The drive base of a reception robot has two 8 mm steel plates whose facing sides lie 24 and 70 mm above the floor; eight pillars hold them apart, and an M6 × 16 screw comes through each plate into each pillar. Measured from the middle of the base, the pillars stand at x ±200, y 108; x ±24, y 12; and x ±72.5, y 52 and 140, where the last four also guide a battery 128 mm wide that slides in along y. Indoors and dry, the worst load comes when the robot is jacked under the lower plate and its whole 54 kg rests for a moment on one pillar; 400 are needed a year.

The plates set the length: 70 − 24 = 46 mm. The battery sets the diameter. With centres at ±72.5 mm, a 16 mm pillar leaves 129 mm between faces, so the 128 mm pack has 0.5 mm on each side and runs straight.

Strength is no issue. 530 N on the end face, less the plate's screw hole, is under 4 MPa, so aluminium will do and stays light.

The piece is round bar, faced to length and tapped on the lathe, which also makes the ends square to the axis. Each end has an M6 thread 13 mm deep. The screw reaches 16 − 8 = 8 mm into it, so it never bottoms, and solid metal remains between the two holes. Chamfers of 0.5 mm take the burr off the rims, so that the ends sit flat and the battery's case isn't scratched.

CAD program (FreeCAD, mm):

```python
"""Pillar. It is drawn about its own axis, with its lower end on z = 0, which lies 24 mm above the floor in the robot."""

import FreeCAD as App
import Part
from FreeCAD import Vector

SKIRT_Z = 24
DECK_Z = 70
PILLAR_D = 16
PITCH = {2: 0.4, 2.5: 0.45, 3: 0.5, 4: 0.7, 5: 0.8, 6: 1, 8: 1.25}


def tapped(size, depth):
    """A tapped hole, up from the origin; threads are plain, at their major diameter."""
    r = round((size - PITCH[size]) * 20) / 20 / 2
    drill_depth = depth + 3.5 * PITCH[size]
    thread = Part.makeCylinder(size / 2, depth)
    drill = Part.makeCylinder(r, drill_depth)
    tip = Part.makeCone(r, 0, 0.6 * r, Vector(0, 0, drill_depth))
    return thread.multiFuse([drill, tip]).removeSplitter()


def spacer(d, length, thread, depth):
    """A round pillar that is tapped at both ends."""
    pillar = Part.makeCylinder(d / 2, length)
    pillar = pillar.makeChamfer(0.5, [e for e in pillar.Edges if isinstance(e.Curve, Part.Circle)])
    lower = tapped(thread, depth)
    upper = lower.rotated(Vector(0, 0, length / 2), Vector(1, 0, 0), 180)
    return pillar.cut(lower).cut(upper)


PILLAR = (PILLAR_D, DECK_Z - SKIRT_Z, 6, 13)

result = spacer(*PILLAR)
Part.show(result)
```
